Job: close the gap between a hinged lid and the hot chamber under it, in a machine that tests chips at up to 125 °C. The lid is opened by hand to clear jams and shut by two draw latches, so the closing force must stay small.

Datum: the lower edge of the chamber's opening, on its centre line. The opening is 283.6 mm wide and 438 mm long. Around it runs a flat rim of soft insulation, 25 mm wide on all four sides. With the lid shut, its flat inner face stands 3 mm above that rim.

The inner face ends 16.3 mm below the datum. Beyond the upper end of the opening it is whole for 40 mm, then a cut-out begins.

The piece stays on the lid. We build 60 machines a year, with one in each.

A 3 mm gap, 125 °C and a light closing force point to silicone sponge. At 4 mm thick it is squeezed by 1 mm, a quarter of its thickness, which takes up an uneven rim without loading the latches much.

I cut it as one closed frame by laser from flat sheet. A strip bent round the corners would leave a joint to leak.

The frame is 333.6 mm wide and 478.3 mm long outside, so at the sides and the upper end it stops at the outer edge of the rim. Its window is 287.6 x 440 mm. That keeps it 2 mm back from the opening at the sides and top, so the sponge does not bulge into the chamber. Those three strips are 23 mm wide.

The lower strip is only 15.3 mm wide, because the lid's inner face ends 16.3 mm below the opening. All corners have a 6 mm radius, so that a pull does not start a tear.

The part in FreeCAD (millimetres):

```python
"""Door seal.

x = 0 is the opening's centre line. z runs toward the opening's upper end; its lower edge, the datum, is at z = -100.
The lid's inner face is y = 0, and the seal reaches from it to y = -4, toward the rim.
"""

import math
import FreeCAD as App
import Part
from FreeCAD import Vector

SHEET = 1.52
PLATE = 12.7
FELT = 25
SLOPE = 45
K = math.sin(math.radians(SLOPE))
TOWER_X = -145.5
TOWER_HALF = 228.5
TOWER_BACK = 200
PATH_X = -168  # the chamber's centre line, from the middle of the machine
LID_N = 157
LID_LEFT = TOWER_X - TOWER_HALF - PATH_X
SKIN_GAP = 25  # the machine's left cover to the plate beside the chamber
PLATE_OUT = -LID_LEFT - SHEET - SKIN_GAP
SPAN = PLATE_OUT - PLATE
CHAMBER = SPAN - FELT


def block(x0, x1, y0, y1, z0, z1, r):
    """A box between two corners, its edges along y rounded to r."""
    solid = Part.makeBox(x1 - x0, y1 - y0, z1 - z0, Vector(x0, y0, z0))
    edges = [e for e in solid.Edges if abs(e.tangentAt(e.FirstParameter).y) > 0.9]
    return solid.makeFillet(r, edges)


HINGE_OFF = 6
HINGE_U = LID_N + HINGE_OFF - TOWER_BACK / K
LID_BACK = HINGE_U + 1.5
WALL_U = 338  # upper end of the hot chamber
FLOOR_U = -100  # lower end of its floor
SEAL = 4  # squeezed 1

seal = block(-SPAN, SPAN, -SEAL, 0, LID_BACK + 3, WALL_U + FELT, r=6)
seal = seal.cut(block(-CHAMBER - 2, CHAMBER + 2, -SEAL, 0, FLOOR_U, WALL_U + 2, r=6))

result = seal
Part.show(result)
```
